Two of these, both alike, carry the drive from a motor to a screw in a small greased gearbox.

- Mating teeth: module 0.6, 20° pressure angle. The motor's pinion has 24 teeth and is 4.4 mm wide; the screw's wheel has 34 and is 4.2 mm wide.
- Centre distances: motor to first gear 15.0 mm, first to second 13.5 mm, second to screw 15.9 mm.
- Measured parallel to the pins, the second gear sits 4.6 mm further from the motor than the first.
- Each runs on a fixed 3 mm pin through a bronze bush 3 × 5 × 8 mm, between two bosses 9.2 mm apart.
- Total reduction: 2.65 to 1, from 3500 rpm.
- Tooth load at the screw's wheel: 20 N in work, 80 N when the motor is blocked.
- 10 % duty, −30 to +70 °C.
- 100,000 a year.

The centre distances settle the teeth: 26 on the wheel meet the motor's 24 at 15 mm, and 19 on the pinion meet the screw's 34 at 15.9 mm. Together, 45 teeth give the 13.5 mm between the two gears, so one design serves both places.

Blocked, the pinion's teeth see about 80/(4.2 × 0.6 × 0.31) = 100 MPa. Plastic would not bear that, so the gear is sintered steel, hardened. Wheel and pinion are pressed as one piece, which needs no joint and no tooth cutting at 100,000 a year.

The wheel is 4 mm wide and the pinion 4.8 mm. Stepped by 4.6 mm, the two wheels then pass each other with a 0.6 mm gap, of which end float can take 0.4.

The 5 mm bore is honed for the bush, with a 0.3 mm lead-in at the wheel's face. Under the pinion's teeth 2.4 mm of steel remains. At 8.8 mm overall, the gear has 0.4 mm of float between the bosses.

CAD program (FreeCAD, mm):

```python
"""Compound gear."""

import math

import FreeCAD as App
import Part
from FreeCAD import Vector

LEAD_IN = 0.3
MODULE, PRESSURE_ANGLE, BACKLASH = 0.6, 20, 0.12
WHEEL_TEETH = 26
PINION_TEETH = 19
WHEEL_W = 4
PINION_W = 4.8
GEAR_BORE = 5


def polar(radius, degrees):
    return Vector(radius * math.cos(math.radians(degrees)), radius * math.sin(math.radians(degrees)), 0)


def spline(points):
    curve = Part.BSplineCurve()
    curve.interpolate(points)
    return curve.toShape()


def gear_outline(teeth):
    """Involute spur teeth, the first one on +X."""
    pitch = MODULE * teeth / 2
    base, tip, root = pitch * math.cos(math.radians(PRESSURE_ANGLE)), pitch + MODULE, pitch - 1.25 * MODULE

    def involute(radius):
        angle = math.acos(base / radius)
        return math.degrees(math.tan(angle) - angle)

    half = 90 / teeth - math.degrees(BACKLASH / 4 / pitch) + involute(pitch)
    flank = [(radius, half - involute(radius)) for radius in (base + (tip - base) * (k / 5) ** 1.5 for k in range(6))]
    edges = []
    for k in range(teeth):
        at, on = 360 * k / teeth, 360 * (k + 1) / teeth
        rise, fall = ([polar(radius, at + side * angle) for radius, angle in flank] for side in (-1, 1))
        edges.append(spline(rise))
        edges.append(Part.Arc(rise[-1], polar(tip, at), fall[-1]).toShape())
        edges.append(spline(fall[::-1]))
        if base - root > 0.2:
            start, end = polar(root + 0.15, at + half), polar(root + 0.15, on - half)
            edges.append(Part.LineSegment(fall[0], start).toShape())
            edges.append(Part.Arc(start, polar(root, (at + on) / 2), end).toShape())
            edges.append(Part.LineSegment(end, polar(base, on - half)).toShape())
        else:
            edges.append(Part.Arc(fall[0], polar(root, (at + on) / 2), polar(base, on - half)).toShape())
    return Part.Wire(edges)


def gear_blank(teeth, width):
    return Part.Face(gear_outline(teeth)).extrude(Vector(0, 0, width))


gear = gear_blank(WHEEL_TEETH, WHEEL_W)
gear = gear.fuse(gear_blank(PINION_TEETH, PINION_W).translated(Vector(0, 0, WHEEL_W)))
gear = gear.cut(Part.makeCylinder(GEAR_BORE / 2, WHEEL_W + PINION_W))
gear = gear.cut(Part.makeCone(GEAR_BORE / 2 + LEAD_IN, GEAR_BORE / 2, LEAD_IN))

result = gear
Part.show(result)
```
